Where a rover's leg pivot enters the side of its body, the thin outer shell has an opening 104 mm wide, and stones and sand must not get from there to the electrics. Taking the pivot axis and the body's middle as datum, a round housing flange of 88 mm stands from 106 to 114 mm out on a solid face 90 mm square, and the shell's curved inner face lies about 140 mm out at the axis's height and 208 mm out 47 mm above it. Underneath, the opening starts 98 mm out, below the solid block that bears this face; the shell's inner face lies 48 mm below the axis there. A floor plate inside has its top 49 mm above the axis, with two M3 threads 96 mm out and 18 mm apart; the leg's hub, up to 30 mm above the axis, swings 20° each way from 182 mm outward, and 20 pieces are needed a year.

The outer edge has to follow a double-curved shell, which sheet metal would not do without a forming tool, and 20 a year do not pay for a mould. Printed PA12 takes the curve directly and is tough enough for stones.

The shape is an arch of 52 mm inside radius with straight sides running down, as wide inside as the shell's opening. That leaves 22 mm over the swinging hub. The arch and its back wall are 2.5 mm thick.

A back wall stands at 106.3 mm, with an arched opening 89.2 mm wide round the housing's flange. The opening runs out at the bottom, where the solid face behind closes it. The outer edge stops 0.8 mm short of the shell, so uneven forming does not make it bind. These gaps stop stones but do not seal: most sand is finer than 0.8 mm and gets through.

Underneath, the back wall alone would not keep stones out either. The shell's opening starts 8.3 mm behind it, which would leave a slit up to 3 mm high under the solid block and a hole at each side of the block that passes stones of nearly 5 mm. So a sill runs under the block from 88 to 96 mm out, and a cheek 9.2 mm wide at each side of the block joins it to the back wall. They stand 0.3 mm off the block and, like the outer edge, at least 0.8 mm off the shell. That leaves the sill only about 1.5 to 3.5 mm thick, but it carries no load. Because it reaches under the block, the well slides in from the side before the shell goes on from below.

Against sand, a strip of closed-cell foam 5 mm square is glued round the outside of the arch, along both cheeks and across the back of the sill. It stands 2 mm past the edge that faces the shell, so a gap of 0.8 mm squeezes it by 1.2 mm. A bead of silicone closes the joint between the well and the block, along the back wall's opening, the cheeks and the front of the sill. Both go on at assembly, before the shell, and are not in the model.

A tab 4.5 mm thick reaches over the floor plate and takes both M3 screws from above. The body is alike toward nose and tail, so the same part, turned round, fits the other side.

CAD program (CadQuery, mm):

```python
"""Pivot well. The dark recess round a pivot: an arch screwed to the floor plate, with its outer edge 0.8 short of the lower shell's inside, and a sill under the block behind it. Its foam strip and silicone are not drawn."""

from math import cos, degrees, exp, hypot, radians, sin, tan
import cadquery as cq

CLEAR = {2: 2.4, 2.5: 2.9, 3: 3.4, 4: 4.5, 5: 5.5}

NOSE_R, CORNER_R, FLANK_R = 600, 122, 1200    # the band's outline: three arcs to a quarter
NOSE_ARC, FLANK_ARC, ARC_FLAT = 10, 7.1, 2    # degrees, degrees, and the flat between two arcs
BAND_T = 1
BAND_GLUE = 0.1
SEAM_Z = 76
BAND_H = 19
BAND_POINT = 12
RINGS, RING_POINTS = 40, 64
WALL, SKIRT_DRAFT = 2.9, 2                    # the shells' mean wall after forming
BELLY = [(2, 3, 47, 0, 11), (13, 12, 39, 0.01, 9), (42, 33, 28, 0.03, 5), (74, 57, 13, 0.05, 2), (102, 77, -7, 0.05, 0), (122, 91, -27, 0.05, 0), (141, 101, -42, 0.05, 0),
         (163, 113, -50, 0.05, 0), (190, 130, -53, 0.05, 0)]
DOME = [(3, 3, 107, 0, 0), (14, 13, 121, -0.01, 0), (38, 33, 142, -0.02, 0), (71, 60, 164, -0.03, 0), (110, 92, 179, -0.04, 0), (160, 132, 189, -0.05, 0), (220, 176, 192, -0.06, 0)]
WELL_R = 52
WELL_WALL = 2.5
WELL_TAB, WELL_SCREWS = 4.5, [(-9, 96), (9, 96)]


def band_arcs():
    """Radius and angle of each arc of the band, once round from the middle of the tail."""
    corner = (CORNER_R, 90 - NOSE_ARC - FLANK_ARC)
    side = [corner, (FLANK_R, 2 * FLANK_ARC), corner]
    return [(NOSE_R, NOSE_ARC), *side, (NOSE_R, 2 * NOSE_ARC), *side, (NOSE_R, NOSE_ARC)]


def band_walk(run, inset=0.0):
    """Where the band has come to after a run along its outside, from the tail's middle as origin, and the way that it faces."""
    x, y, way = 0.0, 0.0, 0.0
    for radius, angle in band_arcs():
        turn = min(run / radius, radians(angle))
        x, y = x + radius * (cos(way + turn) - cos(way)), y + radius * (sin(way + turn) - sin(way))
        way, run = way + turn, run - turn * radius
        flat = min(run, ARC_FLAT)
        x, y, run = x - flat * sin(way), y + flat * cos(way), run - flat
    return x - inset * cos(way), y - inset * sin(way), degrees(way)


BAND_RUN = sum(radius * radians(angle) for radius, angle in band_arcs()) + 8 * ARC_FLAT
HULL_X, HULL_Y = -band_walk(BAND_RUN / 4)[0], band_walk(BAND_RUN / 4)[1]
POINT_AT = NOSE_R * radians(NOSE_ARC) + ARC_FLAT + CORNER_R * radians(band_arcs()[1][1]) * 0.58
POINT_RUNS = [POINT_AT, BAND_RUN / 2 - POINT_AT, BAND_RUN / 2 + POINT_AT, BAND_RUN - POINT_AT]


def hull_ring(side, share):
    """A ring of points on the outside of the upper (1) or lower (-1) shell, at a share of the way from just beyond the seam (0) to the crown (1)."""
    lean = tan(radians(SKIRT_DRAFT))
    rows = [(h * lean, h * lean, SEAM_Z + side * h, 0, drop * (side < 0)) for h, drop in ((-14, 0), (2, 0), (11, 5), (BAND_H, BAND_POINT))] + (DOME if side > 0 else BELLY)
    steps = [hypot(b[0] - a[0], b[2] - a[2]) for a, b in zip(rows, rows[1:])]
    rates = [[(v - u) / step for u, v in zip(a, b)] for a, b, step in zip(rows, rows[1:], steps)]
    slopes = [rates[0], *([2 * p * q / (p + q) if p * q > 0 else 0 for p, q in zip(a, b)] for a, b in zip(rates, rates[1:])), rates[-1]]
    along, k = share * sum(steps), 0
    while k < len(steps) - 1 and along > steps[k]:
        along, k = along - steps[k], k + 1
    t, step = along / steps[k], steps[k]
    nose, flank, z, full, drop = [(1 + 2 * t) * (1 - t) ** 2 * a + t * (1 - t) ** 2 * step * p + t * t * (3 - 2 * t) * b + t * t * (t - 1) * step * q
                                  for a, b, p, q in zip(rows[k], rows[k + 1], slopes[k], slopes[k + 1])]
    ring = []
    for run in (BAND_RUN * n / RING_POINTS for n in range(RING_POINTS)):
        x, y, _ = band_walk(run, BAND_T + BAND_GLUE)
        corner = sum(exp(-((run - at + lap) / (45 if side < 0 else 110)) ** 2) for at in POINT_RUNS for lap in (-BAND_RUN, 0, BAND_RUN))
        ring.append(cq.Vector((x + HULL_X) * (1 - nose / HULL_X) * (1 + full * corner), y * (1 - flank / HULL_Y) * (1 + full * corner), z - drop * corner))
    return ring


def hull_body(side, wall=0.0):
    """The smooth solid of one half of the hull; with a wall, the room inside it."""
    sections = []
    for i in range(RINGS + 1):
        before, ring, after = (hull_ring(side, i / RINGS + nudge) for nudge in (-0.001, 0, 0.001))
        normals = [(ring[(k + 1) % len(ring)] - ring[k - 1]).cross(after[k] - before[k]).normalized() * side for k in range(len(ring))]
        if i in (0, RINGS):    # both ends stay flat
            normals = [cq.Vector(n.x, n.y, 0) if i == 0 else cq.Vector(0, 0, side) for n in normals]
        points = [point - normal * wall for point, normal in zip(ring, normals)]
        sections.append(cq.Wire.assembleEdges([cq.Edge.makeSpline(points, periodic=True, parameters=list(range(len(points) + 1)))]))
    return cq.Solid.makeLoft(sections)


SILL_Y, CHEEK_Z = (88, 96), -35               # where the sill begins and ends, and the top of its cheeks
CASE_X = 45
CASE_Y = 106
CASE_Z = 45
HOUSING_FLANGE_D = 88
FRAME_T = 4
FRAME_TOP = CASE_Z + FRAME_T

back, top = CASE_Y + 0.3, WELL_R + WELL_WALL


def arch(radius, start):
    """A solid arch with straight legs, from start towards +y."""
    return (
        cq.Workplane("XZ", origin=(0, start, 0))
        .moveTo(-radius, -60)
        .lineTo(radius, -60)
        .lineTo(radius, 0)
        .threePointArc((0, radius), (-radius, 0))
        .close()
        .extrude(-115)
    )


well = arch(top, back).cut(arch(WELL_R, back + WELL_WALL)).cut(arch(HOUSING_FLANGE_D / 2 + 0.6, back))

# cheeks beside the block
cheeks = (
    cq.Workplane("XY", origin=(0, SILL_Y[0], CHEEK_Z - 20))
    .pushPoints([(way * (CASE_X + 0.3 + top) / 2, 0) for way in (-1, 1)])
    .box(top - CASE_X - 0.3, back + WELL_WALL / 2 - SILL_Y[0], 20, centered=(True, False, False))
)

# the sill under it
sill = (
    cq.Workplane("XY", origin=(0, SILL_Y[0], -CASE_Z - 0.3 - 10))
    .box(2 * top, SILL_Y[1] - SILL_Y[0], 10, centered=(True, False, False))
)

well = well.union(cheeks).union(sill).intersect(cq.Workplane(obj=hull_body(-1, WALL + 0.8)))

tab = cq.Workplane("XY", origin=(0, CASE_Y - 7, FRAME_TOP)).box(32, 18, WELL_TAB, centered=(True, True, False))
screws = (
    cq.Workplane("XY", origin=(0, 0, FRAME_TOP))
    .pushPoints(WELL_SCREWS)
    .circle(CLEAR[3] / 2)
    .extrude(WELL_TAB)
)

result = well.union(tab).cut(screws)
```
